- The grip by which a technician unlatches a module and draws it from its port.
- Measured from the module's front (x, negative outward), middle (y) and underside (z).
- Two steel prongs to build on: 0.4 thick, at y ±8.8, z 1.3 to 5.6, reaching out to x -6.8. Each has three upright slots, 1.0 x 2.6, at x -5.6, -3.6 and -1.6.
- A fibre plug with a sleeve of 12.4 x 7.7 on an axis at z 5.75, and its cable, stay reachable between the prongs.
- Neighbouring modules limit the width to 21; the reach may be 75 at most.
- Pull: 30 N straight out, again and again, by bare or gloved fingers.
- 200,000 a year.

The grip has to bend aside for the cable yet pull without much stretch. TPU of Shore 55 D, about 150 MPa stiff and 40 MPa strong, does both, and it can be moulded straight over the prongs.

Two straps leave 15.8 mm between them, 1.7 mm clear of the sleeve on each side. Each is 1.6 x 2.5 mm, so 30 N gives about 3.9 MPa and 0.8 mm of stretch over 31 mm.

Plastic fills the six prong slots and bears on 6 x 2.6 x 0.4 = 6.2 mm² of steel edge, at 4.8 MPa. The root rises to 6.6 mm to cover the prongs and slopes down to the straps.

The finger pad is 17.5 mm long and 1.3 mm thick inside a raised rim, with nine ribs 0.4 mm high for grip. The whole is 19 mm wide and reaches out 59.5 mm. Outer walls have 0.6° of draft.

The model, in FreeCAD:

```python
"""Pull tab."""

import math

import FreeCAD as App
import Part
from FreeCAD import Vector

WIDTH, HEIGHT = 18.35, 8.5
BASE = 2.3  # behind its front end, the module's underside lies this much higher
TOP = BASE + HEIGHT
STRIP, ARM_Y, CORNER_R = 0.4, 8.8, 0.2
PRONG_X, PRONG_Z0, PRONG_Z1, KEY_SLOT_W, KEY_SLOT_H, KEY_SLOTS = -6.8, 1.3, 5.6, 1, 2.6, (-5.6, -3.6, -1.6)
TAB_X0, TAB_X1, TAB_W, TAB_R, STRAP = -59.5, -0.6, 19, 5.2, 1.6
GRIP_X, GRIP_R, ROOT_X, ROOT_SLOPE = -42, 1.8, -8.5, 2.7
GRIP_T, STRAP_H, ROOT_H = PRONG_Z0, 2.5, 6.6
GRIP_RIBS, GRIP_PITCH, GRIP_RIB_X, GRIP_RIB = 9, 1.55, -49.7, (10.5, 0.9, 0.4)


def line(x1, y1, x2, y2, z=0):
    """A straight edge at height z."""
    return Part.LineSegment(Vector(x1, y1, z), Vector(x2, y2, z)).toShape()


def arc(x1, y1, x2, y2, x3, y3, z=0):
    """An arc through three points at height z."""
    return Part.Arc(Vector(x1, y1, z), Vector(x2, y2, z), Vector(x3, y3, z)).toShape()


def drafted(outline, height, angle):
    """A solid from outline(0) up or down by height, its walls leaning inwards by angle."""
    inset = abs(height) * math.tan(math.radians(angle))
    end = outline(inset).translated(Vector(0, 0, height))
    return Part.makeLoft([outline(0), end], True, True)


def slot(length, width):
    """The outline of a slot along Y, centred on the origin."""
    r = width / 2
    y = length / 2 - r
    return Part.Wire([
        line(r, -y, r, y),
        arc(r, y, 0, y + r, -r, y),
        line(-r, y, -r, -y),
        arc(-r, -y, 0, -y - r, r, -y),
    ])


def frame(inner_x, inner_r, inset):
    """The U-shaped outline of the tab at the grip's top face, open towards the slider."""
    x0, x1 = TAB_X0 + inset, TAB_X1 - inset
    outer_y = TAB_W / 2 - inset
    inner_y = TAB_W / 2 - STRAP + inset
    outer_r = TAB_R - inset
    inner_x -= inset
    inner_r += inset
    # from the sharp corner to the middle of its arc, along X and Y
    outer_c = outer_r * (1 - math.sqrt(0.5))
    inner_c = inner_r * (1 - math.sqrt(0.5))
    z = GRIP_T
    return Part.Wire([
        line(x1, outer_y, x0 + outer_r, outer_y, z),
        arc(x0 + outer_r, outer_y, x0 + outer_c, outer_y - outer_c, x0, outer_y - outer_r, z),
        line(x0, outer_y - outer_r, x0, -outer_y + outer_r, z),
        arc(x0, -outer_y + outer_r, x0 + outer_c, -outer_y + outer_c, x0 + outer_r, -outer_y, z),
        line(x0 + outer_r, -outer_y, x1, -outer_y, z),
        line(x1, -outer_y, x1, -inner_y, z),
        line(x1, -inner_y, inner_x + inner_r, -inner_y, z),
        arc(inner_x + inner_r, -inner_y, inner_x + inner_c, -inner_y + inner_c, inner_x, -inner_y + inner_r, z),
        line(inner_x, -inner_y + inner_r, inner_x, inner_y - inner_r, z),
        arc(inner_x, inner_y - inner_r, inner_x + inner_c, inner_y - inner_c, inner_x + inner_r, inner_y, z),
        line(inner_x + inner_r, inner_y, x1, inner_y, z),
        line(x1, inner_y, x1, outer_y, z),
    ])


def is_top_rim(edge):
    """Whether an edge runs along the top of the straps and roots, short of the open end."""
    center = edge.CenterOfMass
    crosswise = edge.BoundBox.XLength < 0.01 and abs(center.y) > 0.01
    return center.z > STRAP_H - 0.1 and center.x < TAB_X1 - 0.2 and not crosswise


def tab_body():
    """The pull tab without the room of the slider's prongs."""
    profile = [
        (TAB_X0 - 3, STRAP_H), (ROOT_X - ROOT_SLOPE, STRAP_H), (ROOT_X, ROOT_H),
        (3, ROOT_H), (3, TOP), (TAB_X0 - 3, TOP),
    ]
    points = [Vector(x, -WIDTH, z) for x, z in profile]
    above = Part.Face(Part.makePolygon(points + points[:1])).extrude(Vector(0, 2 * WIDTH, 0))
    above = above.makeFillet(1, [e for e in above.Edges if e.BoundBox.YLength > WIDTH])

    tab = drafted(
        lambda inset: frame(TAB_X0 + STRAP, TAB_R - STRAP, inset), ROOT_H - GRIP_T + 1, 0.6
    )
    tab = tab.cut(above).removeSplitter()
    tab = tab.makeFillet(0.4, [e for e in tab.Edges if is_top_rim(e)])

    grip = drafted(lambda inset: frame(GRIP_X, GRIP_R, inset), -GRIP_T, 0.6)
    tab = tab.fuse(grip).removeSplitter()
    bottom_rim = [
        e for e in tab.Edges
        if e.BoundBox.ZMax < 0.01 and e.CenterOfMass.x < TAB_X1 - 0.2
    ]
    tab = tab.makeFillet(0.4, bottom_rim)

    rib = drafted(
        lambda inset: slot(GRIP_RIB[0] - 2 * inset, GRIP_RIB[1] - 2 * inset), GRIP_RIB[2], 15
    )
    ribs = [
        rib.translated(Vector(GRIP_RIB_X + (i - (GRIP_RIBS - 1) / 2) * GRIP_PITCH, 0, GRIP_T))
        for i in range(GRIP_RIBS)
    ]
    gate_recess = Part.makeBox(
        1.7, 4, TOP - STRAP_H + 0.4, Vector(TAB_X0 - 1, -2, STRAP_H - 0.4)
    )
    return tab.multiFuse(ribs).cut(gate_recess)


def make_prongs():
    """The ends of the slider's arms that sit in the tab, with their key slots."""
    mid_z = (PRONG_Z0 + PRONG_Z1) / 2
    key_slots = []
    for x in KEY_SLOTS:
        outline = slot(KEY_SLOT_H, KEY_SLOT_W)
        outline.rotate(Vector(0, 0, 0), Vector(1, 0, 0), 90)
        outline.translate(Vector(x, WIDTH, mid_z))
        key_slots.append(Part.Face(outline).extrude(Vector(0, -2 * WIDTH, 0)))

    prongs = []
    for y in (ARM_Y, -ARM_Y):
        prong = Part.makeBox(
            -PRONG_X, STRIP, PRONG_Z1 - PRONG_Z0, Vector(PRONG_X, y - STRIP / 2, PRONG_Z0)
        )
        end_edges = [
            e for e in prong.Edges
            if e.BoundBox.YLength > STRIP / 2 and e.CenterOfMass.x < PRONG_X + 0.01
        ]
        prongs.append(prong.makeFillet(CORNER_R, end_edges).cut(key_slots))
    return prongs


result = tab_body().cut(make_prongs()).removeSplitter()
Part.show(result)
```
